- Thumb button that sheds the tips of a hand-held pipette, used all day: up to 21 N, 10 mm straight down.
- Datum: upper end of the vertical steel rod that it drives; heights from there, at rest.
- Rod: 3 mm across, knurled over 3.5 mm at its upper end for the button, its end chamfered to 2.4 mm. The button must also lift it back.
- Return spring round the rod: 4.6 mm outside, upper end at −13.5, pushing up with 1.1 to 2.1 N.
- Shaft in the housing: 19.8 mm wide. Its front is rounded and lies 6.1 mm before the rod's axis. Its back wall bulges forward at 33.2 mm radius, to 3.2 mm behind the axis.
- The housing's face slopes down to the front at 45° and crosses the rod's axis at about +4. Seen square to it, its opening reaches −19.7 in the shaft, and should look closed at rest.
- 70% ethanol, dilute bleach, 4 to 40 °C.
- 10,000 a year.

The thumb comes from a sloping face but has to push straight down. So the button is a D-shaped column with its top cut at 45°, in line with the housing. The top's front and side edges are rounded to 0.8 mm for a thumb that presses all day.

It is a hollow PC-ABS moulding, with 1.2 mm sides and a 1.6 mm top. The skirt ends at −20.1 in front, 0.4 mm past the opening's low end, and so closes it. At the front of its lower edge it runs about 0.2 mm clear of the shaft, and draft widens that gap upward.

A hub takes the rod. The push goes through the rod's end face: 21 N on 4.5 mm² is 4.6 MPa, which the plastic bears easily. The press fit only has to lift the rod, against about 2 N. It is therefore short, 4.5 mm at 2.97 mm bore, with a looser bore below that leads the rod in. The hub's lower end, 5.1 mm across, is the spring's seat.

A fully round hub would break out through the button's back, by up to 0.3 mm near the top. That strip would widen upward, against the draft of the back, and so make a 0.1 mm undercut in the mould. The hub is therefore trimmed to end within the back wall. The back stays smooth, with 1 mm of plastic behind the rod, and the spring's seat stays fully round.

The part in CadQuery (millimetres):

```python
"""Ejector button. Z is up and the front is toward -Y; the rod's upper end lies at (0, -17.6, 93.5)."""

import math
import cadquery as cq

GRIP_Z = 158
LEAN = 45
GRIP = cq.Location((0, 0, GRIP_Z))
FACE = cq.Location((0, -6.5, 272.5), (LEAN, 0, 0))
BUTTON_HALF = 9.7
BUTTON_Y = (-14.7, -23.4)
BUTTON_SAG = 1
BUTTON_W = -4.6
ROD_D = 3
ROD_Y = -17.6
ROD_TOP = 93.5
PRESS = 0.03
ROD_SEAT_D = ROD_D - PRESS
HUB_D = 5.1
HUB_Z = 80
BUTTON_SKIRT = 12.5


def post(x, y, d, tip, root, draft=0.6):
    """A round boss or hole along z, d across at its tip and wider toward its root."""
    length = abs(root - tip)
    root_r = d / 2 + length * math.tan(math.radians(draft))
    cone = cq.Solid.makeCone(d / 2, root_r, length, cq.Vector(x, y, tip), cq.Vector(0, 0, root - tip))
    return cq.Workplane(obj=cone)


def quarter(half, base, tip, full):
    """Control points of a curve from (half, base) to (0, tip); full: 0.55 is an ellipse, 1 nearly square."""
    rise = full * (tip - base)
    return [(half, base), (half, base + rise), (full * half, tip), (0, tip)]


def button_outline(inset, z):
    (back, front), half = BUTTON_Y, BUTTON_HALF - 0.1 - inset
    corner = back + 1.4 * BUTTON_SAG - inset
    return (
        cq.Workplane("XY", origin=(0, 0, z))
        .bezier(quarter(-half, corner, front + inset, 0.63))
        .bezier(quarter(half, corner, front + inset, 0.63)[::-1])
        .threePointArc((0, back - inset), (-half, corner))
        .close()
        .val()
    )


def above_slope(w):
    """A block that fills the space above the button's slope at height w."""
    plane = cq.Plane(GRIP.inverse * FACE * cq.Location((0, 0, w)))
    return cq.Workplane(plane).box(200, 200, 100, centered=(True, True, False))


def button_body(inset=0):
    """A D-shaped column whose top lies along the housing's sloping face."""
    column = cq.Solid.makeLoft([button_outline(inset - 0.25, 65), button_outline(inset + 0.6, 103)], True)
    return cq.Workplane(obj=column).cut(above_slope(BUTTON_W - 1.3 * inset))


# The hub is trimmed just inside the back's outer face, which so keeps its draft.
hub = post(0, ROD_Y, HUB_D, HUB_Z, 100).cut(above_slope(BUTTON_W - 1)).intersect(button_body(0.1))
rod_seat = cq.Workplane("XY", origin=(0, ROD_Y, 70)).circle(ROD_SEAT_D / 2).extrude(ROD_TOP - 70)
rod_lead = post(0, ROD_Y, ROD_D + 0.05, ROD_TOP - 4.5, 70)

result = (
    button_body()
    .faces(">Z")
    .edges("not >Y")
    .fillet(0.8)
    .cut(button_body(1.2))
    .intersect(above_slope(BUTTON_W - BUTTON_SKIRT))
    .union(hub)
    .cut(rod_seat)
    .cut(rod_lead)
)
```
